Fingertip of a gripper for plant stems and trusses. Two links carry it and keep its pad square as it swings.

Datum: the inner link's pin; "up" is toward the tip.
- Pins: 4 mm. The outer link's pin is 17 mm outward and 4 mm down. The finger turns on both.
- The inner link's two plates run 18.4 mm apart. The outer link surrounds the finger's heel with a pocket 18.2 mm wide, whose floor is 6 mm from its pin.
- Pad: flat, 3 mm inward of the datum, reaching about 43 mm up.
- A brush holder can be screwed to the pad by two M3 screws, 21 and 33 mm up.
- Force on the pad: 16 N, 32 peak.
- Humid air and plant sap.
- 20 a year.

Twenty a year suits milling from 6061, with both pin holes reamed in the same piece so that their spacing matches the links.

The width is 18 mm, as much as the pocket allows with play, and gives a broad pad that presses stems gently. The pin holes are 4.03 mm, so the finger turns freely over its full 18 mm width. Round each pin the outline has a 5 mm radius, which clears the pocket's floor by 1 mm.

From the two eyes the body narrows to a tip 7 mm thick. With 32 N at its end, 32 mm above the pad's foot, bending is 1.0 N m on 18 × 7² / 6 = 147 mm³, less 3 for the rounded edges, or 7 MPa. Strength alone would allow less, but 7 mm holds the M3 threads: 4.2 mm deep and blind, so the back stays smooth. The tip's end is rounded by 1 mm, so that it doesn't cut the plants. A gripped stem lies across the pad's two long edges, and square ones could cut it. So the edges of both sides are rounded by 1 mm too, all round the outline and the tip's corners. That leaves 16 mm of the pad's width flat, and a flat ring 2 mm wide round each pin hole to run beside the links.

The part in OpenSCAD (millimetres):

```openscad
// Finger. The inner link's pin lies at y = 7, z = 135; y points outward and z up, toward the tip.

$fn = 96;
eps = 0.01;

FINGER_W = 18;
EYE_R = 5;
KNUCKLE_PIN = 4;
OUTER_PIVOT = [30, 69];
INNER_PIVOT = [13, 73];
LINK = [-6, 62];
OUTER_TIP = OUTER_PIVOT + LINK;
INNER_TIP = INNER_PIVOT + LINK;
PAD_Y = 4;
PAD_T = 7;
PAD_Z = 146;
FINGER_Z = 178;
BRUSH_SCREW_ZS = [156, 168];
SCREW_D = 3;
TAP_DRILL = 2.5;
THREAD = 4.2;
TAP_DEPTH = 5.2;
BEND_R = 4.5;
EDGE_R = 1;
TIP_R = EDGE_R + 0.01;  // a hair larger, so the tip's corners never shrink to a point

neck = [PAD_Y + PAD_T, PAD_Z + 4];
heel = [INNER_TIP[0] - EYE_R, INNER_TIP[1] + 4];
pad_foot = [PAD_Y, PAD_Z - 2];

function dir(a) = [cos(a), sin(a)];
function heading(v) = atan2(v[1], v[0]);

// The direction from an eye to where a line from start touches its outer side.
function eye_tangent(eye, start, r = EYE_R) =
    heading(start - eye) - acos(r / norm(start - eye));

// Arcs are [centre, radius, first normal, last normal]; a negative radius is a hollow bend.
function corner(p, r, a, b) =
    [p - r / cos((b - a) / 2) * dir((a + b) / 2), r, a, b];

under = heading(OUTER_TIP - INNER_TIP) + 270;
back = eye_tangent(OUTER_TIP, neck);
front = heading([heel[1] - pad_foot[1], pad_foot[0] - heel[0]]);

// The outline in (y, z), counterclockwise.
finger_arcs = [
    [INNER_TIP, EYE_R, 180, under],
    [OUTER_TIP, EYE_R, under, back + 360],
    corner(neck, -BEND_R, back, 0),
    corner([PAD_Y + PAD_T, FINGER_Z], TIP_R, 0, 90),
    corner([PAD_Y, FINGER_Z], TIP_R, 90, 180),
    corner(pad_foot, -BEND_R, 180, front),
    corner(heel, BEND_R, front, 180)
];

function outline(inset) = [
    for (arc = finger_arcs)
        let (n = ceil(abs(arc[3] - arc[2]) * $fn / 360))
        for (i = [0:n])
            arc[0] + (arc[1] - inset) * dir(arc[2] + (arc[3] - arc[2]) * i / n)
];

module finger_body() {
    steps = $fn / 8;
    flat = FINGER_W / 2 - EDGE_R;
    // [x, inset] of each section across the finger, rounding both sides
    sections = [
        for (side = [-1, 1], i = [0:steps])
            let (a = 90 * (side < 0 ? i / steps - 1 : i / steps))
            [side * flat + EDGE_R * sin(a), EDGE_R * (1 - cos(a))]
    ];
    n = len(outline(0));
    m = len(sections);
    polyhedron(
        points = [for (s = sections) for (p = outline(s[1])) [s[0], p[0], p[1]]],
        faces = concat(
            [[for (i = [0:n - 1]) i]],
            [[for (i = [n - 1:-1:0]) (m - 1) * n + i]],
            [for (j = [0:m - 2], i = [0:n - 1])
                let (k = (i + 1) % n, low = j * n, high = low + n)
                for (triangle = [
                    [low + i, high + i, high + k],
                    [low + i, high + k, low + k]
                ])
                    triangle]
        ),
        convexity = 6
    );
}

// A knuckle's pin hole at (y, z).
module pin_hole(point, d) {
    translate([0, point[0], point[1]])
        rotate([0, 90, 0])
            cylinder(d = d, h = FINGER_W + 2, center = true);
}

module tapped_hole() {
    r = TAP_DRILL / 2;
    rotate_extrude()
        polygon([
            [0, eps], [SCREW_D / 2, eps], [SCREW_D / 2, -THREAD], [r, -THREAD],
            [r, -TAP_DEPTH], [0, -TAP_DEPTH - 0.6 * r]
        ]);
}

module brush_screws(y) {
    for (z = BRUSH_SCREW_ZS)
        translate([0, y, z])
            rotate([90, 0, 0])
                tapped_hole();
}

module finger() {
    difference() {
        finger_body();  // a gripped stem lies across the pad's long edges
        for (p = [INNER_TIP, OUTER_TIP])
            pin_hole(p, KNUCKLE_PIN + 0.03);
        brush_screws(PAD_Y);
    }
}

finger();
```
